A robot's arm hangs on a 7.15 mm shoulder axle and would swing freely; this part stops it. It lies flat against the side wall, in a layer 10 mm thick. With the axle, which passes through it, as datum, it is held to the wall by 7.7 mm slit pins 20 mm behind and 10 mm ahead of it, all on one level. Another such pin, 10 mm behind, holds a spacer on its outer side. Its far end must offer a 7.5 mm pivot 54.8 mm ahead of the axle and 22.9 mm below it, where a short link to the arm pushes with up to 11 N, nearly level.

Children should also be able to use two of them as the fingers of a gripper that open and close together, or are driven by our module 1 gears. 60,000 a year.

Three pins and the axle lie on one line, and the pivot lies ahead and below. That asks for a bent bar: straight for 42 mm from its rearmost hole, then 40 mm at 35 degrees, which lands on the pivot.

11 N at the tip has a lever of about 21 mm to the front pin, some 230 N·mm. Across a hole the 9.9 mm wide, 9.8 mm thick bar then sees about 3 MPa, and the link, which pushes beside it, adds about as much. ABS is ample.

For the gripper, the rear end carries teeth of module 1 round its hole, spaced 22 to the full circle. Two fingers pivoted 22.4 mm apart, two holes across and one up on the grid, turn together. The teeth are full over the middle 4 mm and shrink toward both faces. That gives them draft, so a plain two-plate mould parted at mid-thickness forms the whole piece without slides. Nine holes in all leave the child other places to pin, with pockets between them to keep the walls even.

The part in build123d (millimetres):

```python
"""Brace. The kit's gripper finger: a bent link with a toothed end.

The origin is the rearmost hole at mid-thickness, 20 mm behind the shoulder axle; x points ahead, y down."""

from functools import cache
from math import acos, atan2, cos, degrees, hypot, pi, radians, sin, tan
from build123d import *

PITCH = 10
GAP = 0.2  # between neighbours on the grid
THICK = PITCH - GAP
HALF = THICK / 2
WALL = 1.3
HOLE, MOUTH, MOUTH_DEPTH = 7.5, 8.2, 0.9
DRAFT = 0.6
BORE_DRAFT = 0.8
MOUTH_DRAFT = 2
POCKET_WIDTH, POCKET_TIP, POCKET_FLOOR = 3.3, 1.6, 1  # the three-cornered pockets between holes
BRACE_STRAIGHT, BRACE_FINGER, BRACE_BEND, BRACE_TEETH = 42, 40, 35, 22
MODULE = 1
BACKLASH, DEDENDUM = 0.4, 1.4  # the kit's usual backlash, for which the brace's teeth have their own, 0.1 to 0.6; and the depth of the roots, in modules


def oval(span, width, at=(0, 0), angle=0):
    with BuildSketch() as sketch:
        with Locations(at):
            SlotCenterToCenter(span, width, rotation=angle)
    return sketch.sketch


def outline(*points):
    area = sum(a[0] * b[1] - a[1] * b[0] for a, b in zip(points, points[1:] + points[:1]))
    with BuildSketch() as sketch:
        Polygon(*(points if area > 0 else points[::-1]), align=None)
    return sketch.sketch


def polar(radius, angle):
    return radius * cos(radians(angle)), radius * sin(radians(angle))


def prism(sketch, start, end, draft=DRAFT, mode=Mode.ADD, plane=Plane.XY):
    """Extrudes a sketch from height start to end over a plane, narrowing by the draft as it goes."""
    solid = extrude(sketch, amount=abs(end - start), taper=draft, mode=Mode.PRIVATE)
    solid = solid.mirror(Plane.XY) if end < start else solid
    return add(solid.moved(plane.location * Pos(Z=start)), mode=mode)


def turned(*profile, mode=Mode.ADD, plane=Plane.XY):
    """Revolves a profile of (radius, height) about a plane's normal."""
    solid = revolve(Plane.XZ * outline(*profile), Axis.Z, mode=Mode.PRIVATE)
    return add(solid.moved(plane.location), mode=mode)


def slope(length, angle=DRAFT):
    return length * tan(radians(angle))


def hole_radius(depth):
    """A kit hole's radius at a depth below its face."""
    return HOLE / 2 - slope(depth - MOUTH_DEPTH, BORE_DRAFT)


def kit_hole(depth, plane=Plane.XY):
    """A kit hole with its stepped mouth, down from the plane."""
    seat = MOUTH / 2 - slope(MOUTH_DEPTH, MOUTH_DRAFT)
    turned((0, 1), (MOUTH / 2 + slope(1, MOUTH_DRAFT), 1), (seat, -MOUTH_DEPTH), (HOLE / 2, -MOUTH_DEPTH), (hole_radius(depth), -depth), (0, -depth), mode=Mode.SUBTRACT, plane=plane)


def row(count, start=(0, 0), angle=0):
    return [(start[0] + polar(k * PITCH, angle)[0], start[1] + polar(k * PITCH, angle)[1]) for k in range(count)]


def holes_and_pockets(holes, half=HALF, plain=()):
    """In the upper half of a rod or frame: kit holes, and pockets on both sides between each two neighbours."""
    with Locations(*holes):
        kit_hole(half + 1, Plane.XY.offset(half))
    pairs = [(a, b) for a in holes for b in holes if a < b and hypot(a[0] - b[0], a[1] - b[1]) < 1.3 * PITCH and a not in plain and b not in plain]
    corner = outline((-POCKET_WIDTH / 2, HALF - WALL), (0, POCKET_TIP), (POCKET_WIDTH / 2, HALF - WALL))
    if pairs:
        with Locations(*[Pos((a[0] + b[0]) / 2, (a[1] + b[1]) / 2) * Rot(Z=degrees(atan2(b[1] - a[1], b[0] - a[0])) + side) for a, b in pairs for side in (0, 180)]):
            prism(corner, half, POCKET_FLOOR, 1, Mode.SUBTRACT)


def involute(module, teeth, backlash, angle):
    """Half a tooth's thickness, in degrees, at a radius."""
    pitch = module * teeth / 2
    base, roll = pitch * cos(radians(angle)), lambda a: tan(a) - a
    return lambda radius: degrees((pi * module - backlash) / (4 * pitch) + roll(radians(angle)) - roll(acos(min(base / radius, 1))))


def toothed(teeth, flank):
    """A gear's outline from three (radius, half angle) points of a flank, root first; a tooth points along x."""
    with BuildSketch() as sketch:
        with BuildLine():
            for k in range(teeth):
                middle, step = 360 * k / teeth, 360 / teeth
                rising, falling = [polar(r, middle - a) for r, a in flank], [polar(r, middle + a) for r, a in flank[::-1]]
                ThreePointArc(*rising)
                Line(rising[-1], falling[0])
                ThreePointArc(*falling)
                Line(falling[-1], polar(flank[0][0], middle + step - flank[0][1]))
        make_face()
    return sketch.sketch


@cache
def spur(module, teeth, backlash=BACKLASH, angle=20, tip=1, root=DEDENDUM, size=1):
    half, pitch = involute(module, teeth, backlash, angle), module * teeth / 2
    return toothed(teeth, [(r * size, half(r)) for r in (pitch - root * module, pitch, pitch + tip * module)])


bend = (BRACE_STRAIGHT, 0)
middle = (BRACE_STRAIGHT + polar(BRACE_FINGER / 2, BRACE_BEND)[0], polar(BRACE_FINGER / 2, BRACE_BEND)[1])
with BuildPart() as piece:
    loft([Pos(Z=z) * spur(MODULE, BRACE_TEETH, backlash, size=size) for z, backlash, size in ((0, 0.1, 1), (2, 0.3, 0.995), (HALF, 0.6, 0.9))], ruled=True)
    turned((HALF + 0.6, HALF), (7, HALF), (6.9, POCKET_FLOOR), (HALF + 0.7, POCKET_FLOOR), mode=Mode.SUBTRACT)
    with BuildSketch(mode=Mode.PRIVATE) as bar:
        add(oval(BRACE_STRAIGHT, THICK + 0.1, (BRACE_STRAIGHT / 2, 0)))
        add(oval(BRACE_FINGER, THICK + 0.1, middle, BRACE_BEND))
    prism(bar.sketch, 0, HALF)
    holes_and_pockets(row(4) + row(5, bend, BRACE_BEND), plain=[(0, 0)])
    mirror(about=Plane.XY)

result = piece.part
```
